- Job: the pivot on which a prosthetic arm's bone clamp can slip round when the arm is twisted too hard. 20 a year.
- Datum: the clamp body's lower face, z upward, on the pivot axis.
- Above: the body has a recess 44 mm across and 4 mm deep, with M3 threads at radius 18 mm, at 49, 131, 229 and 311 degrees.
- Below: a 1 mm thrust washer, then a 3.5 mm detent plate with a 20 mm bore, a 1.2 mm shim and an M18 × 1 nut, 3.5 mm thick.
- Four 7 mm balls at radius 17 mm, at 75, 105, 255 and 285 degrees, centres at z = 1.3, rise 1.3 mm and press down on the plate. They pass the twist on: 13 N m.
- Through the middle: a 12 mm contact tower from z = -9.8 to 0.7, sealed by a 12 × 1.5 O-ring at z = -2.5, and a 12 mm screw head down to z = 1.
- Bending: 12.5 N m. Sweat from above.

The balls decide the material. At 13 N m each pushes sideways with 13 / (4 × 0.017) = 190 N, and their centres lie within this flange. I use 7075 and hard-anodise it, so that the 7.1 mm ball holes don't wear.

Everything else is round, so it is turned and then drilled. The 4 mm flange fills the recess, and countersunk holes keep the screw heads out of the washer's way. The journal is 19.95 mm and ends at z = -4.25, short of the plate's lower face at -4.5. The nut and shim therefore clamp up to the plate and set the end play, instead of stopping on a shoulder.

The 12.5 mm bore clears both tower and screw head. A groove 14.4 mm across squeezes the O-ring by a fifth. The thinnest place is the thread undercut, 16.6 over 12.5 mm: 305 mm³, or 41 MPa at 12.5 N m.

The part in build123d (millimetres):

```python
"""Clamp hub."""

import math
from collections import namedtuple
from build123d import *

Bore = namedtuple("Bore", "at along d depth kind blind sink", defaults=("drill", False, 0))  # kind: drill, ream, tap or flat (flat floor)
UP = (0, 0, 1)


def polar(radius, degrees, centre=(0, 0)):
    return centre[0] + radius * math.cos(math.radians(degrees)), centre[1] + radius * math.sin(math.radians(degrees))


def axial(points, z, along, *sizes, **more):
    """Holes along Z that start at height z."""
    return [Bore((*p, z), along, *sizes, **more) for p in points]


RUN = 0.05
EDGE = 0.3
PITCH = {2: 0.4, 2.5: 0.45, 3: 0.5, 4: 0.7, 5: 0.8, 6: 1, 10: 1.5}
SEAL_CORD, SEAL_SQUEEZE, SEAL_GROOVE = 1.5, 0.2, 2  # O-rings: cord, share by which it is squeezed, width of its groove
HUB_D, HUB_THICK, HUB_BORE, TOWER_D = 44, 4, 12.5, 12
TOWER_SEAL_Z = -2.5
JOURNAL_D = 20
NUT_THREAD = 18
NUT_THICK = 3.5
PLATE_THICK = 3.5
WASHER_THICK = 1
SHIM_TOP, SHIM_THICK = -WASHER_THICK - PLATE_THICK - RUN, 1.2
HUB_SHOULDER, HUB_END = SHIM_TOP + 0.3, SHIM_TOP - SHIM_THICK - NUT_THICK - EDGE  # the journal ends short, so the nut sets the end play
DETENT_BALL = 7
DETENTS = [polar(17, a) for a in (75, 105, 255, 285)]
HUB_SCREWS = axial([polar(18, a) for a in (49, 131, 229, 311)], 0, UP, 3.4, HUB_THICK, sink=7)
HUB_HOLES = HUB_SCREWS + axial(DETENTS, 0, UP, DETENT_BALL + 0.1, HUB_THICK)


def steps(z, *lands):
    """Corners (diameter, z) of a stepped face that starts at z; each land is a diameter and the z where it ends."""
    corners = []
    for d, end in lands:
        corners += [(d, z), (d, end)]
        z = end
    return corners


def half_section(outside, inside=None, edge=EDGE, sharp=()):
    """Half section of a turned piece from its outer and inner corners, both with z rising. Square outer corners are chamfered, but not at the heights in sharp."""
    inside = inside or [(0, outside[0][1]), (0, outside[-1][1])]
    corners = [Vector(d / 2, z) for d, z in outside + inside[::-1]]
    points = []
    for before, corner, after in zip(corners[-1:] + corners, corners, corners[1:] + corners[:1]):
        a, b = corner - before, after - corner
        if corner.X and abs(a.dot(b)) < 1e-9 and a.cross(b).Z > 0 and min(a.length, b.length) > 2.4 * edge > 0 and corner.Y not in sharp:
            points += [corner - a.normalized() * edge, corner + b.normalized() * edge]
        else:
            points.append(corner)
    with BuildSketch(Plane.XZ) as section:
        Polygon(*points, align=None)
    return section.sketch


def seat(bore, lift=0.0):
    """The mouth of a hole, with Z pointing out of it."""
    return Plane(Vector(bore.at) - Vector(bore.along) * lift, z_dir=-Vector(bore.along)).location


def drill(bores):
    """Cuts holes in the piece being built. A blind thread has its tap drill three pitches deeper."""
    for bore in bores:
        wall = [(bore.sink / 2 + 0.5, 0.5), (bore.d / 2, (bore.d - bore.sink) / 2)] if bore.sink else [(bore.d / 2, 0.01)]
        wall.append((bore.d / 2, -bore.depth))
        if bore.blind and bore.kind == "tap":
            core = (bore.d - PITCH[bore.d]) / 2
            wall += [(core, -bore.depth), (core, -bore.depth - 3 * PITCH[bore.d])]
        point = wall[-1][0] * 0.6 if bore.blind and bore.kind != "flat" else 0
        outline = Wire.make_polygon([(r, 0, z) for r, z in [(0, wall[0][1]), *wall, (0, wall[-1][1] - point)]])
        add(Solid.revolve(Face(outline), 360, Axis.Z).moved(seat(bore)), mode=Mode.SUBTRACT)


def seal_groove(bore, shaft, z, end):
    """Lands of a bore with a groove at height z, for an O-ring on a shaft."""
    return (bore, z - SEAL_GROOVE / 2), (shaft + 2 * SEAL_CORD * (1 - SEAL_SQUEEZE), z + SEAL_GROOVE / 2), (bore, end)


shoulder, end, bore = HUB_SHOULDER, HUB_END, seal_groove(HUB_BORE, TOWER_D, TOWER_SEAL_Z, HUB_THICK)
with BuildPart() as hub:
    revolve(half_section(steps(end, (NUT_THREAD, shoulder - 1.1), (NUT_THREAD - 1.4, shoulder), (JOURNAL_D - RUN, 0), (HUB_D - RUN, HUB_THICK)), steps(end, *bore), sharp=[z for _, z in bore[:2]]), Axis.Z)
    drill(HUB_HOLES)

result = hub.part
```
